A patient stands on a foot deck beside the leg bar of a walking trainer, and this part carries the deck from the bar's lower end. Origin: under the bar's centre, on the part's top face; x negative toward the foot, y negative toward the toes.

- Leg post: its foot covers x = ±20.5, y = -10.5 to 34.5, with tapped M8 holes at x = ±11, y = 0 and 24. Screws come from below.
- Deck: four pillars with M5 studs 7 mm long, at x = -71 and -145, y = ±68.
- Load: 1,180 N on the deck's centre line, anywhere from the front pillars to the rear ones, with each stride.
- Below it the floor is close: keep the part under 15 mm thick.
- It swings with the leg, so spare mass counts.
- 400 a year, for left and right feet alike.

Everything bolts to one level, so a flat plate does the job: 12 mm 6061-T6, laser cut, then drilled 4.2 mm and tapped for the studs, as such small holes don't cut cleanly through 12 mm. It turns over to serve the other foot.

The shape is a fork. From the post a neck widens into a spine along the foot's edge, and two prongs, 26 mm wide, run out under the pillars. The middle carries nothing, so it is cut away.

With the weight centred on the deck, the line of post screws at x = -11 sees 1,180 N × 97 mm = 114 N m. Some 51 mm of plate is left there beside the holes, which gives 94 MPa even without help from the post above. If the patient stands on the toes, one prong takes it all. Half the weight on its end pillar bends its root with 44 N m, or 67 MPa beside the tapped hole, where the rounded corner leaves 27 mm of plate. The toes also twist the neck, with 1,180 N × 80 mm = 94 N m about the middle of the post's screws. That adds 45 MPa of shear to the 94 MPa of bending, together some 122 MPa, about half of the 240 MPa at which 6061-T6 yields.

But this load comes with each stride, so fatigue decides. From 0 to 122 MPa is a swing of 61 either way about a mean of 61, as hard on the plate as 77 MPa fully reversed. Smooth 6061-T6 bears about 95 of that for good, yet the edges of the screw holes can see twice the plate's stress. The clamped post relieves them, but by how much isn't reckoned. So before the plate is released, one bolted to its post must stand 1,180 N at the front pillars, on and off, ten million times without a crack.

The M5 threads run right through, deeper than the studs need. The post's screws have 9 mm holes.

The model, in CadQuery:

```python
"""Foot bracket. A fork under the deck's four pillars. Origin under the post, at half the plate's thickness, 6 below its top face; the foot lies toward -x."""

import cadquery as cq

CLEAR = {3: 3.4, 4: 4.5, 5: 5.5, 6: 6.6, 8: 9, 10: 10.5}  # ISO 273
LEG_X = 255
POST_HEEL = 24
POST_SCREWS = [(x, y) for x in (-11, 11) for y in (0, POST_HEEL)]
FOOT_X = 147
FOOT_BRACKET_T = 12
FOOT_SCREWS = [(x, y) for x in (-37, 37) for y in (-68, 68)]

foot, t = FOOT_X - LEG_X, FOOT_BRACKET_T
end, rear = foot + FOOT_SCREWS[0][0] - 10, POST_HEEL + 13

plate = (
    cq.Workplane("XY")
    .workplane(offset=-t / 2)
    .polyline([(23, -18), (23, rear), (-13, rear), (-28, 80), (end, 80), (end, -80), (-28, -80), (-6, -18)])
    .close()
    .extrude(t)
    .edges("|Z and (not >X)")
    .fillet(8)
    .edges("|Z and >X")
    .fillet(4)
)

gap = (
    cq.Workplane("XY")
    .box(foot + 40 - end, 2 * 54, t, centered=(False, True, True))
    .edges("|Z and >X")
    .fillet(15)
    .translate((end, 0, 0))
)

bracket = (
    plate.cut(gap)
    .faces(">Z")
    .workplane(origin=(0, 0, 0))
    .pushPoints([(foot + x, y) for x, y in FOOT_SCREWS])
    .hole(5)  # M5
    .faces(">Z")
    .workplane(origin=(0, 0, 0))
    .pushPoints(POST_SCREWS)
    .hole(CLEAR[8])
)

result = bracket
```
